If the control of a heavy lifting joint fails, this part stops the arm, with up to 180 kN at 159 mm radius from either side; 25 are needed a year. It stands on the face of a reducer's flange, where it can use four M12 places at 160 mm radius, 22.5° apart, and three hardened 20 mm pins at 155 mm radius, midway between them, which stand out by 20 mm. The arm's two radial stop faces lie 164.5° apart, between 15 and 45 mm above the flange, and must travel 74.5° from steel to steel, touching a round 20 x 8 mm polyurethane buffer about half a degree earlier, while the space runs from 135 to 183 mm radius.

The stop faces leave 164.5 - 74.5 = 90° for the part, so it is a quarter ring with radial ends. It runs from 138 to 180 mm radius, which clears the reducer inside and the cover outside. At 50 mm thick it overlaps the full width of the stop faces.

I flame-cut it from S355 plate and mill the faces that matter. The pins carry the crash load. Their holes are reamed to 20.2 mm so that all three pins enter despite scatter. The screws place the segment, and in a crash it slips onto the pins. One pin alone sees 180,000 / 314 = 573 MPa in shear, and presses 450 MPa into its hole. That exceeds the plate's yield, so the hole beds in until the other pins share the load.

The screw heads are sunk 20 mm, leaving a 30 mm grip. Each end has a pocket 6.8 mm deep, from which the buffer stands out by 1.2 mm, or 0.4° of travel. Zinc plating protects it.

The model, in FreeCAD:

```python
"""Stop segment."""

import math
import FreeCAD as App
import Part
from FreeCAD import Vector

CLEARANCE = {3: 3.4, 4: 4.5, 5: 5.5, 6: 6.6, 8: 9, 10: 11, 12: 13.5, 16: 17.5, 20: 22}
HEAD = {3: 5.5, 4: 7, 5: 8.5, 6: 10, 8: 13, 10: 16, 12: 18, 16: 24, 20: 30}  # ISO 4762
Z = Vector(0, 0, 1)
NX = Vector(-1, 0, 0)
NY = Vector(0, -1, 0)
# bolts: m, count, circle, start
LIFT_REDUCER = {"flange": 70, "face": 85, "case_bolts": (12, 16, 320, 11.25)}
SEGMENT_R, SEGMENT_ARC, SEGMENT_T, SEGMENT_GRIP, SEGMENT_DOWELS = (138, 180), 90, 50, 30, (20, 16, 310, 0)
SEGMENT_PIN_HOLE = 20.2  # room for the scatter of the pins in the reducer's case
BUFFER_POCKET = (22, 6.8)
CHEEK_T = 30


def polar(radius, angle, z=0):
    return Vector(radius * math.cos(math.radians(angle)), radius * math.sin(math.radians(angle)), z)


def circle_of(bolts, z=0):
    m, count, circle, start = bolts
    return [polar(circle / 2, start + 360 * k / count, z) for k in range(count)]


def cutter(at, out, d, depth):
    """What one hole or seat takes away."""
    return Part.makeCylinder(d / 2, depth + 1, at + out, out * -1)


BUFFER_R = sum(SEGMENT_R) / 2
SEGMENT_BOLTS = circle_of(LIFT_REDUCER["case_bolts"], SEGMENT_T)[:4]
SEGMENT_PINS = circle_of(SEGMENT_DOWELS, SEGMENT_T)[1:4]
BUFFER_Z = LIFT_REDUCER["face"] - LIFT_REDUCER["flange"] + CHEEK_T / 2


def make_stop_segment():
    """The lifting joint's stop, between the arm's two stop faces. A crash puts up to 180 kN on it;
    three hardened pins take that into the reducer's case, and the reducer's main bearing closes the loop. The screws place the segment;
    in a crash it slips onto the pins, any one of which bears the whole load (573 MPa in shear) until the others meet."""
    blank = Part.makeCylinder(SEGMENT_R[1], SEGMENT_T, Vector(0, 0, 0), Z, SEGMENT_ARC)
    segment = blank.cut(Part.makeCylinder(SEGMENT_R[0], SEGMENT_T + 2, Vector(0, 0, -1)))

    heads = [cutter(p, Z, HEAD[12] + 2, SEGMENT_T - SEGMENT_GRIP) for p in SEGMENT_BOLTS]
    bolts = [cutter(p, Z, CLEARANCE[12], SEGMENT_T + 1) for p in SEGMENT_BOLTS]
    dowels = [cutter(p, Z, SEGMENT_PIN_HOLE, SEGMENT_T + 1) for p in SEGMENT_PINS]
    buffers = [cutter(polar(BUFFER_R, a, BUFFER_Z), out, *BUFFER_POCKET) for a, out in ((0, NY), (SEGMENT_ARC, NX))]
    for tool in heads + bolts + dowels + buffers:
        segment = segment.cut(tool)
    return segment


result = make_stop_segment()
Part.show(result)
```
